Three 0.51 mm heating wires leave a Bowden sheath and enter a live metal terminal at 24 V. This part joins the two and takes the thrust between them, up to 354 N, for each wire pulls 118 N at most.

Datum: the end of the sheath's steel spiral; distances towards the terminal.

- Sheath: jacket 3.5 mm, spiral 2.9 × 2.1, liner 2 × 1.5. The liner stands out to 8 mm and must go no further.
- The terminal has a 9 mm bore, 4 mm deep, and bears on this part's end at 20 mm. An O-ring 7 × 1 at 18 mm must hold it there while the wires are slack.
- A holder with a 9.1 mm bore grips from 3.9 to 15.9 mm.
- At 12 mm an M3 screw comes in from the side and presses a 0.8 mm thermistor on the bare wires through a 2.8 mm cushion. Two thin leads must get out through a 2 mm hole in the holder, which runs square to the screw and to the wires, at 11.8 mm and 1 mm from the axis on the screw's side.
- Wires up to about 120 °C.
- 20 a year, two per exoskeleton.

Heat, thrust and 24 V meet here, so the bush is turned from phenolic laminate, which insulates and doesn't melt. At 354 N the spiral's ring of 3.1 mm² presses with 113 MPa, below the roughly 150 MPa at which such laminate crushes. That leaves a margin of 1.3 when cold and less when hot, so one bush must be loaded to 354 N at 120 °C before the rest are turned.

The outside is 8.9 mm, to slide into terminal and holder. The length is 27 mm, of which 7 mm grips the jacket in a 3.6 mm bore. The liner goes on in a 2.1 mm bore to 8 mm, where a lip of 1.7 mm stops it and lets the wires pass.

A 3.1 mm well, drilled from the side at 12 mm, runs 1.5 mm past the axis. The bare wires span it and touch only the thermistor, so it reads them and not the bush. The screw's tip in the well also locks the bush. A 1.2 mm cross port lets the leads out.

The O-ring's groove has a 7.4 mm root and is 1.5 mm wide.

CAD program (FreeCAD, mm):

```python
"""Forearm bush."""

import FreeCAD as App
import Part
from FreeCAD import Vector

GLUE_GAP = 0.1
FOREARM_LAYERS = dict(jacket=(3.5, 2.94), spiral=(2.9, 2.1), liner=(2, 1.5))  # outside and inside diameters
BUSH_D, BUSH_SEAT, BUSH_LINER, BUSH_END, BUSH_SENSOR = 9, 7, 8, 20, 12  # behind and beyond the spiral's end
WELL_D, WELL_PAST, WELL_PORT_D, WELL_PORT_X = 3.1, 1.5, 1.2, 1  # the wires span a well in the bush, with a port for the thermistor's leads
BARREL_SEAT = 4
O_RING_GROOVE = (7.4, 1.5)
O_RING_Z = BUSH_END - BARREL_SEAT / 2


def sheath_bores(layers):
    """The seat of a sheath, the way of its liner, and the lip that stops the liner and lets the wires pass."""
    return layers["jacket"][0] + GLUE_GAP, layers["liner"][0] + 0.1, layers["liner"][1] + 0.2


def ring(outside, bore, length):
    return Part.makeCylinder(outside / 2, length).cut(Part.makeCylinder(bore / 2, length))


layers = FOREARM_LAYERS

seat, way, lip = sheath_bores(layers)
bottom = Vector(0, 0, -BUSH_SEAT)
bush = Part.makeCylinder(BUSH_D / 2 - 0.05, BUSH_SEAT + BUSH_END, bottom)

groove = ring(BUSH_D, *O_RING_GROOVE)
groove.translate(Vector(0, 0, O_RING_Z - O_RING_GROOVE[1] / 2))
bush = bush.cut(groove)

bush = bush.cut(Part.makeCylinder(lip / 2, BUSH_SEAT + BUSH_END, bottom))
bush = bush.cut(Part.makeCylinder(way / 2, BUSH_SEAT + BUSH_LINER, bottom))
bush = bush.cut(Part.makeCylinder(seat / 2, BUSH_SEAT, bottom))

well_tip = Part.makeCone(0, WELL_D / 2, 0.3 * WELL_D, Vector(-WELL_PAST - 0.3 * WELL_D, 0, BUSH_SENSOR), Vector(1, 0, 0))
well = Part.makeCylinder(WELL_D / 2, WELL_PAST + BUSH_D, Vector(-WELL_PAST, 0, BUSH_SENSOR), Vector(1, 0, 0))
bush = bush.cut(well.fuse(well_tip))

port = Part.makeCylinder(WELL_PORT_D / 2, 2 * BUSH_D, Vector(WELL_PORT_X, -BUSH_D, BUSH_SENSOR), Vector(0, 1, 0))
bush = bush.cut(port)

result = bush.removeSplitter()
Part.show(result)
```
